A laboratory vacuum pump must carry its electrical and pumping data where the user can read them from above.

- Seat: a flat painted top face. Datum is the centre of the plate's place on it, x along the pump's shaft, y across.
- Fixing: four hammer-drive studs, shank 2 mm and 4 mm long, heads 3.6 mm, in holes at x ±19.5, y ±40.
- Room: a handle begins at x = 23.7; the face ends at x = −27 and at y ±59.9.
- Legible after years of oil drips and wiping.
- No load. 5,000 a year.

The text needs a large field, so the plate is 46 × 92 mm. Its long edge stops 0.7 mm short of the handle.

Soft 1050-H14 sheet, 0.5 mm thick, blanks cleanly and lies flat under four studs. It also leaves 3.5 mm of each 4 mm shank in the casting. Outline and holes come from one compound tool in one stroke, so the holes keep their place to the edge. Anodising then protects the metal, but not ink laid on top of it, so the text is dyed into the open pores of the layer before they are sealed. There, oil and wiping don't reach it.

The holes are 2.2 mm for the 2 mm shanks, which allows for small errors in the drilled pattern, and the 3.6 mm heads still cover them. The corners have a 2 mm radius so that they don't catch a cloth.

The model, in FreeCAD:

```python
"""Rating plate."""

import FreeCAD as App
import Part
from FreeCAD import Vector

TAG_W = 46
TAG_L = 92
TAG_T = 0.5
TAG_HOLE = 2.2
TAG_STUDS = [(s * (TAG_W / 2 - 3.5), t * (TAG_L / 2 - 6)) for s in (-1, 1) for t in (-1, 1)]

plate = Part.makeBox(TAG_W, TAG_L, TAG_T, Vector(-TAG_W / 2, -TAG_L / 2, 0))
corners = [e for e in plate.Edges if abs(e.CenterOfMass.z - TAG_T / 2) < 1e-6]
plate = plate.makeFillet(2, corners)

holes = [Part.makeCylinder(TAG_HOLE / 2, TAG_T + 2, Vector(x, y, -1)) for x, y in TAG_STUDS]
plate = plate.cut(holes)

result = plate
Part.show(result)
```
